Rear closure of a grease gun's barrel. It also guides the follower rod and houses the plate that locks it. Datum: the flat ring inside on which the follower's cup lands; distances run rearward.

- Barrel: tube 57.15 × 1.2 mm, ending 1.6 mm ahead of the datum. It may be widened to 58.5 mm; the joint is permanent.
- Follower cup: rim 46.6 to 51 mm across.
- Follower spring: 37.4 mm outside, 2.2 mm wire, 109 N, seated at 1.5 mm and kept central.
- Rod: 7.94 mm. The handle's 13 mm boss lands on the cap at 13.7 mm.
- Lock plate: 16 mm wide, 1.52 mm thick, rocking at 5.2 mm. It bites the rod at edges 1.8 mm apart and must hold at a friction of 0.1. A 6 mm tongue reaches 15 mm beyond the axis. The cap must stop it square to the rod, yet let it drop as parts wear.
- Lock plate's spring: 10 mm outside, round the rod. It presses the plate forward, and bears on the cap's inside at 12.5 mm.
- Outdoors; 50,000 a year.

The shape is a cup with a dome, so it is deep drawn from DC01 sheet, 1.21 mm thick, pierced and zinc plated.

The plate rocks on the edge of a slot in the dome wall. The dome is 29 mm across, which puts that edge 13.3 mm from the axis. The lock then holds from a friction of 1.8 / (2 × 13.3) = 0.07. The slot's edge rises to a peak in the middle, so the plate rocks on one point.

Opposite, a window 6.6 mm wide takes the tongue. Its roof stops the plate when square. It has no floor: it runs out through the dome's foot, so wear never leaves the tongue standing on metal. That notch ends 16 mm from the axis, inside the spring's 16.5 mm.

A 38.6 mm pocket centres the spring. A waist is rolled in ahead of the barrel's widened end, and that holds the cap for good.

CAD program (FreeCAD, mm):

```python
"""End cap. z runs rearward from its rim, which lies 17.29 mm ahead of the brief's datum. The tab is the lock plate."""

import math

import FreeCAD as App
import Part
from FreeCAD import Vector

BARREL_D = 57.15
COLLAR_D = 63.5
CAP_T = 1.21
CAP_L = 18.5
CAP_BORE = 58.5
CAP_MOUTH = 59
WAIST_Z, WAIST_W, CAP_LINE, CAP_LINE_W, CAP_LINE_H = 6, 2, 11.5, 0.5, 0.25  # the waist is rolled in ahead of the barrel's widened end
POCKET_D, POCKET_H = 38.6, 1.5  # centres the follower spring
DOME_D, DOME_SHOULDER, DOME_H, DOME_TOP_D = 29, 25.5, 31, 11.5
ROD_HOLE = 8.3
TAB_T = 1.52
TAB_W = 16
TONGUE_L = 15
TONGUE_W = 6
FULCRUM_Z = 22.5
SLOT_W = TAB_W + 0.4
SLOT_H = 2
SLOT = [Vector(0, y * SLOT_W / 2, FULCRUM_Z + z) for y, z in ((0, 0), (1, -0.7), (1, SLOT_H), (-1, SLOT_H), (-1, -0.7))]
WINDOW_W, WINDOW_H = TONGUE_W + 0.6, 3.7  # its roof stops the tongue when the tab is square to the rod
WINDOW = [Vector(0, y * WINDOW_W / 2, FULCRUM_Z + TAB_T - z * WINDOW_H) for y, z in ((1, 1), (1, 0), (-1, 0), (-1, 1))]
NOTCH_R = TONGUE_L + 1  # the window runs out through the dome's foot, so the tongue falls freely as rod and hole wear
NOTCH = [Vector(-x, y * WINDOW_W / 2, 0) for x, y in ((NOTCH_R, 1), (NOTCH_R, -1), (DOME_D / 3, -1), (DOME_D / 3, 1))]


def make_face(points):
    return Part.Face(Part.makePolygon([*points, points[0]]))


def make_ring(outside, bore, length):
    return Part.makeCylinder(outside / 2, length).cut(Part.makeCylinder(bore / 2, length))


def cap_skin(grow, rolled=True):
    """The room inside the cap, grown by `grow`; it runs on past the rim. As drawn, before it is rolled, its wall is straight."""
    floor, dome, top, mouth = CAP_L - CAP_T, DOME_D / 2 - CAP_T, DOME_H - CAP_T, (CAP_MOUTH if rolled else CAP_BORE) / 2
    waist = [(mouth, 1), (BARREL_D / 2, WAIST_Z - WAIST_W / 2), (BARREL_D / 2, WAIST_Z + WAIST_W / 2), (CAP_BORE / 2, WAIST_Z + 1.5 * WAIST_W)]
    corners = [*((point, 3) for point in waist if rolled), ((CAP_BORE / 2, floor), 3), ((POCKET_D / 2 + 1.8, floor), 2 * CAP_T),
               ((POCKET_D / 2, floor + POCKET_H), CAP_T + 0.3), ((dome, floor + POCKET_H), 2 * CAP_T), ((dome, DOME_SHOULDER), 2.5), ((DOME_TOP_D / 2, top), 2.5)]
    points = [Vector(x, 0, z) for x, z in [(-5, -8), (mouth, -8), *[point for point, _ in corners], (-5, top)]]
    edges = [Part.LineSegment(points[0], points[1])]
    last = points[1]
    for before, point, after, (_, radius) in zip(points[1:], points[2:], points[3:], corners):
        back = (before - point).normalize()
        ahead = (after - point).normalize()
        half_angle = back.getAngle(ahead) / 2
        reach = radius / math.tan(half_angle)
        middle = point + (back + ahead).normalize() * (radius / math.sin(half_angle) - radius)
        start, end = point + back * reach, point + ahead * reach
        edges += [Part.LineSegment(last, start), Part.Arc(start, middle, end)]
        last = end
    edges += [Part.LineSegment(last, points[-1]), Part.LineSegment(points[-1], points[0])]
    outline = Part.Face(Part.Wire([edge.toShape() for edge in edges]))
    if grow:
        outline = outline.makeOffset2D(grow, 2)  # 2: sharp corners stay sharp
    right = make_face([Vector(x, 0, z) for x, z in ((0, -COLLAR_D), (2 * COLLAR_D, -COLLAR_D), (2 * COLLAR_D, COLLAR_D), (0, COLLAR_D))])
    half = outline.common(right).Faces[0]
    return half.revolve(Vector(0, 0, 0), Vector(0, 0, 1), 360)


rolled = True

cap = (
    cap_skin(CAP_T, rolled)
    .cut(cap_skin(0, rolled))
    .common(Part.makeBox(2 * COLLAR_D, 2 * COLLAR_D, COLLAR_D, Vector(-COLLAR_D, -COLLAR_D, 0)))
    .cut(Part.makeCylinder(ROD_HOLE / 2, DOME_H))
)
for outline, way in ((SLOT, 1), (WINDOW, -1)):  # the tab rocks on the peak of the slot; its tongue lies in the window
    cap = cap.cut(make_face(outline).extrude(Vector(way * DOME_D, 0, 0)))
cap = cap.cut(make_face(NOTCH).extrude(Vector(0, 0, FULCRUM_Z)))
if rolled:
    # the fine line round the cap
    line = make_ring(COLLAR_D, CAP_BORE + 2 * (CAP_T - CAP_LINE_H), CAP_LINE_W)
    cap = cap.cut(line.translated(Vector(0, 0, CAP_LINE)))

result = cap.removeSplitter()
Part.show(result)
```
